In a propane chiller, this line carries hot gas at up to 21 bar from a solenoid valve to the evaporator's inlet fitting. Taking the mouth of the fitting's socket as datum, which faces left and is 6.1 mm wide and 5.5 deep, the valve's socket lies 28 mm to the left, 15 to the rear and 69.5 up; it faces forwards and is 6.2 wide and 7 deep. A coiled tube 42 mm across fills the space from 20 mm left of the datum to the right, between 18 and 60 mm up, and the case wall is 46 mm to the left; 2,000 a year, with joints that must stay tight for the life of the chiller.

The sockets take 6 mm tube, and brazed copper stays tight without seals. With a 0.8 mm wall, 21 bar gives 2.1 x 4.4 / 1.6 = 5.8 MPa, and three times that is still far below what soft copper bears.

A direct slant between the two sockets would run into the coiled tube. The line therefore leaves the valve forwards, drops straight down 28 mm left of the datum, and turns right into the fitting. That keeps about 5 mm from the coil and leaves room to the case wall.

Both bends have a 12 mm radius, twice the diameter, which a CNC bender makes in soft tube. Straight ends remain for the sockets: 10 mm at the valve, of which 7 go in, and 20.5 mm at the fitting, of which 4.5 go in.

The model, in OpenSCAD:

```openscad
// Bypass line, placed as in the chiller: X points right, Y to the rear, Z up.
// The mouth of the fitting's socket, the brief's datum, lies at [-62, 15, 246].

$fn = 96;

TANK_Z = 56;
TANK_H = 194;
DISCHARGE_STUB = [-90, 72, 150];
COIL_TUBE = [8, 0.9];
LINE_TUBE = [6, 0.8];
SOCKET = 7;
LINE_BEND = 12;
// COIL is the evaporator, not the coiled tube beside this line.
// X of its inlet and outlet leg; the fitting sits on the inlet leg's rear end
COIL_X = [-55, -28];
COIL_Y = [-46, 5];
COIL_TOP = TANK_Z + TANK_H - COIL_TUBE[0] / 2;
FIN_Z = 203;
TUBE_PITCH = 25;
TUBE_COUNT = 10;
TUBE_Z = [for (k = [0 : TUBE_COUNT - 1]) FIN_Z + TUBE_PITCH * (k - (TUBE_COUNT - 1) / 2)];
CROSS = [DISCHARGE_STUB[0], 96, TUBE_Z[TUBE_COUNT - 1]];
VALVE_Y = 52;
VALVE_ARM = 22;

BYPASS_Z = 10;
BYPASS_Y = COIL_Y[1] + BYPASS_Z;

// Centres of the upper and the lower bend
UPPER_BEND = [CROSS[0], BYPASS_Y + LINE_BEND, CROSS[2] - LINE_BEND];
LOWER_BEND = [CROSS[0] + LINE_BEND, BYPASS_Y, COIL_TOP + LINE_BEND];
BEND_STEP = 360 / $fn;

// Sections along the line: [centre, first axis, second axis]
BYPASS_LINE = concat(
    [[[CROSS[0], VALVE_Y - VALVE_ARM + SOCKET, CROSS[2]], [1, 0, 0], [0, 0, 1]]],
    [for (k = [0 : $fn / 4])
        let (a = k * BEND_STEP, out = [0, -sin(a), cos(a)])
        [UPPER_BEND + LINE_BEND * out, [1, 0, 0], out]],
    [for (k = [0 : $fn / 4])
        let (a = k * BEND_STEP, in = [cos(a), 0, sin(a)])
        [LOWER_BEND - LINE_BEND * in, in, [0, -1, 0]]],
    [[[COIL_X[0] - 2.5, BYPASS_Y, COIL_TOP], [0, 0, 1], [0, -1, 0]]]
);

function ring(section, r) = [
    for (j = [0 : $fn - 1])
        let (a = 360 * j / $fn)
        section[0] + r * (cos(a) * section[1] + sin(a) * section[2])
];

// The skin runs along the outside of the tube and back through the bore.
module tube(path, d, wall) {
    n = len(path);
    rings = concat(
        [for (i = [0 : n - 1]) ring(path[i], d / 2)],
        [for (i = [n - 1 : -1 : 0]) ring(path[i], d / 2 - wall)]
    );
    polyhedron(
        points = [for (section = rings) for (p = section) p],
        faces = [
            for (i = [0 : 2 * n - 1]) for (j = [0 : $fn - 1])
                let (i2 = (i + 1) % (2 * n), j2 = (j + 1) % $fn)
                [i * $fn + j, i2 * $fn + j, i2 * $fn + j2, i * $fn + j2]
        ],
        convexity = 6
    );
}

tube(BYPASS_LINE, LINE_TUBE[0], LINE_TUBE[1]);
```
